Screws leave a hopper on a slotted rail, hanging by pan heads 5.6 mm across and 2.4 mm high, and a gate on the hopper's outer face has to let these through and turn back any that lie flat or ride on another. Seen from the rail's top and middle plane, the wall's window reaches 6 mm up, 5.2 mm to the left and 5.8 mm to the right; a motor on the same wall begins 20 mm up, and a bar over the rail ends 3.5 mm in front of the wall. The rail is 9.3 mm wide and shakes by up to 0.3 mm along a line 15 degrees from level, the gate must be adjustable in height, the queue of 18 screws behind it weighs only 0.13 N, and 1,200 gates a year are to work dry at 10,000 screws a shift.

Height tells a seated screw from the others: its head stands 2.4 mm above the rail, while two stacked heads make 4.8 mm and a head on its side about 5 mm. The opening therefore ends 3.2 mm above the rail, 0.8 mm over a seated head. It is 6.4 mm wide, which leaves 0.4 mm on each side.

The forces are tiny, so a flat 1.5 mm sheet is enough, and it stays 2 mm clear of the bar in front. I laser-cut it from stainless 304, which needs no coating that heads could wear off, and tumble it to take off the burr at the opening.

The plate is 32 mm wide, so it covers the window well past both sides. It runs from 0.6 mm above the rail, out of reach of its shaking, to 17 mm, below the motor. Two upright slots, 11 mm either side of the middle, take M3 screws and let the height be set over real heads.

The part in build123d (millimetres):

```python
"""Passage plate."""

from build123d import *

FEED_BORE = 6.1  # passes the head
HEAD_ROOM = 3.2  # above the rail
CLEAR = {1.6: 1.8, 2: 2.4, 2.5: 2.9, 3: 3.4, 4: 4.5}  # clearance holes
SHEET = 1.5
RAIL_TOP = 103.5  # only for the heights in GATE_SCREWS; the plate is drawn with the rail's top at 0
GATE_SCREWS = [(-11, RAIL_TOP + 11), (11, RAIL_TOP + 11)]
X = Vector(1, 0, 0)
Y = Vector(0, 1, 0)
Z = Vector(0, 0, 1)
CUT = Mode.SUBTRACT


def across(axis, at=0):
    """The sketch plane across an axis: (y, z) for x, (x, z) for y, (x, y) for z."""
    return {"x": Plane.YZ.offset(at), "y": Plane.XZ.offset(-at), "z": Plane.XY.offset(at)}[axis]


def pull(sketch, axis, span, mode=Mode.ADD):
    extrude(sketch.sketch, amount=span[1] - span[0], dir={"x": X, "y": Y, "z": Z}[axis], mode=mode)


def slab(axis, span, us, vs, corner, mode=Mode.ADD):
    """A rectangle with round corners, along an axis."""
    with BuildSketch(across(axis, span[0])) as outline:
        with Locations((sum(us) / 2, sum(vs) / 2)):
            RectangleRounded(abs(us[1] - us[0]), abs(vs[1] - vs[0]), corner)
    pull(outline, axis, span, mode)


def slots(axis, span, centres, length, width, angle=90):
    with BuildSketch(across(axis, span[0])) as outline:
        with Locations(*centres):
            SlotOverall(length, width, rotation=angle)
    pull(outline, axis, span, CUT)


def about(middle, size):
    return middle - size / 2, middle + size / 2


with BuildPart() as plate:
    slab("y", (-SHEET, 0), about(0, 32), (0.6, 17), 1.5)
    slab("y", (-SHEET, 0), about(0, FEED_BORE + 0.3), (-3, HEAD_ROOM), 1.5, CUT)  # passes only a seated head
    slots("y", (-SHEET, 0), [(x, z - RAIL_TOP) for x, z in GATE_SCREWS], 6.4, CLEAR[3])

result = plate.part
```
